Near each tip of the rover's suspension beams there is an opening through which a fitter reaches a cable's plug. Please design its cover.

The opening is a slot with round ends, 100 across the beam and 56 along it, in a flat top of 3 mm aluminium sheet. From the slot's centre the flat runs 44 towards the tip, up to a weld seam, and 51 towards the middle, up to a bend. The beam is 162 wide: its top sheet, 156 wide, lies flush between two upright side sheets and is welded to them along both edges. The sheet is too thin for anything above an M4 thread.

Expect drips, grit, and now and then a boot or a falling stone. Water that gets in drains out lower down, so a tight seal isn't needed. The cover comes off only when a cable is changed. Eight a year.

With no seal needed, a flat plate is enough. It measures 78 by 146, so it ends 5 short of the weld seams at the tip and along both sides. It laps the slot by 11 along the beam and 23 across it.

The welds set its size. A weld bead on 3 mm sheet reaches about 4 to each side of its seam and stands proud. A plate of 86 by 156, which nearly fills the flat, would overlap the bead at the tip by 3 and those along the beam's sides by 4, and wouldn't lie flat. This one clears all three by 1.

Four M3 screws at ±30 and ±66 sit beyond the slot's round ends, where the beam's sheet is whole and can be tapped. Their 3.4 holes keep 5 or more to the plate's edges. That leaves 7 from a hole's centre to the edge, twice the hole's width, which is enough. Four are enough for a cover that is rarely opened.

It is 5052-H32 sheet of 3.04, like the beam's top, so a boot on it meets the same thickness as around it, and the two metals don't corrode each other.

The plate is cut by laser with 3 mm corners and then tumbled, because hands meet its edges.

The part in CadQuery (millimetres):

```python
"""Rocker hatch."""

import cadquery as cq

SHEET = 3.04
CLEAR = {3: 3.4, 4: 4.5, 5: 5.5, 6: 6.6, 8: 9, 10: 11, 12: 13}
NOSE_R = 78
ROCKER_INSIDE = 2 * NOSE_R
TIP_HATCH = (78, ROCKER_INSIDE - 10)  # ends 5 short of the weld seams, whose beads reach 4
TIP_HATCH_SCREWS = [(x, y) for x in (-30, 30) for y in (-66, 66)]

result = (
    cq.Workplane("XY")
    .box(*TIP_HATCH, SHEET, centered=(True, True, False))
    .edges("|Z")
    .fillet(3)
    .faces(">Z")
    .workplane(origin=(0, 0, SHEET))
    .pushPoints(TIP_HATCH_SCREWS)
    .hole(CLEAR[3])
)
```
